A robot stands on a welded riser: a floor plate, a vertical pipe 457 mm in outside diameter, and a top plate. I need the rib that stiffens it, standing radially against the pipe.

Take the foot of the pipe's outer face as datum. The floor plate's upper face is at height 0 and runs at least 255 mm out from the pipe. The top plate's underside is at 342 mm and covers at least the first 170 mm. All three neighbours are mild steel and are joined to each other by fillet welds, which run through the corners where your part sits.

The robot's hold-down bolts load the top plate outside the pipe. In the worst case one rib takes 30 kN, up or down, 140 mm out from the pipe. Weld spatter and splashed water. Each riser has four, so 1,600 a year.

The rib has to carry 30 kN x 140 mm = 4.2 kN m into the pipe. I make it a flat plate of 20 mm S235, which welds readily to its neighbours, and laser-cut the outline, so it needs no machining.

It fills the full 342 mm between the plates. Both inner corners are cut off by 20 x 20 mm, so the pipe's fillet welds pass through unbroken. That leaves 302 mm of height along the pipe: 4.2 kN m on a section of 20 x 302 mm is 14 MPa, so the rib is stiff rather than highly stressed.

The foot runs 225 mm out, inside the floor plate's edge. The outer edge rises straight for 40 mm and then leans in to 205 mm at the top, where it can stand up to 35 mm past the top plate. The rib is painted with the finished riser.

The part in build123d (millimetres):

```python
"""Riser gusset, drawn lying flat: x runs out from the pipe, y up from the floor plate, z through the thickness."""

import math
from build123d import *

RISER_H = 400
RISER_PLATE = 30
TOP_T = 28
GUSSET_T = 20
COLUMN_H = RISER_H - RISER_PLATE - TOP_T
GUSSET_TOP = 205
GUSSET_FOOT = 225


def outline(points, plane=Plane.XY):
    """A face through corners (x, y, radius)."""
    edges, ends = [], []
    for before, here, after in zip(points[-1:] + points[:-1], points, points[1:] + points[:1]):
        corner = Vector(*here[:2])
        a, b = (Vector(*before[:2]) - corner).normalized(), (Vector(*after[:2]) - corner).normalized()
        half, radius = math.acos(a.dot(b)) / 2, here[2] if len(here) > 2 else 0
        ends.append((corner + a * (radius / math.tan(half)), corner + b * (radius / math.tan(half))))
        if radius:
            edges.append(Edge.make_three_point_arc(ends[-1][0], corner + (a + b).normalized() * (radius / math.sin(half) - radius), ends[-1][1]))
    edges += [Edge.make_line(p[1], q[0]) for p, q in zip(ends, ends[1:] + ends[:1]) if (p[1] - q[0]).length > 1e-6]
    face = Face(Wire(edges))
    return plane * (face if face.normal_at().Z > 0 else -face)


GUSSET_OUTLINE = [(0, 20), (20, 0), (GUSSET_FOOT, 0), (GUSSET_FOOT, 40, 20), (GUSSET_TOP, COLUMN_H), (20, COLUMN_H),
                  (0, COLUMN_H - 20)]

with BuildPart() as gusset:
    extrude(outline(GUSSET_OUTLINE), GUSSET_T)

result = gusset.part
```
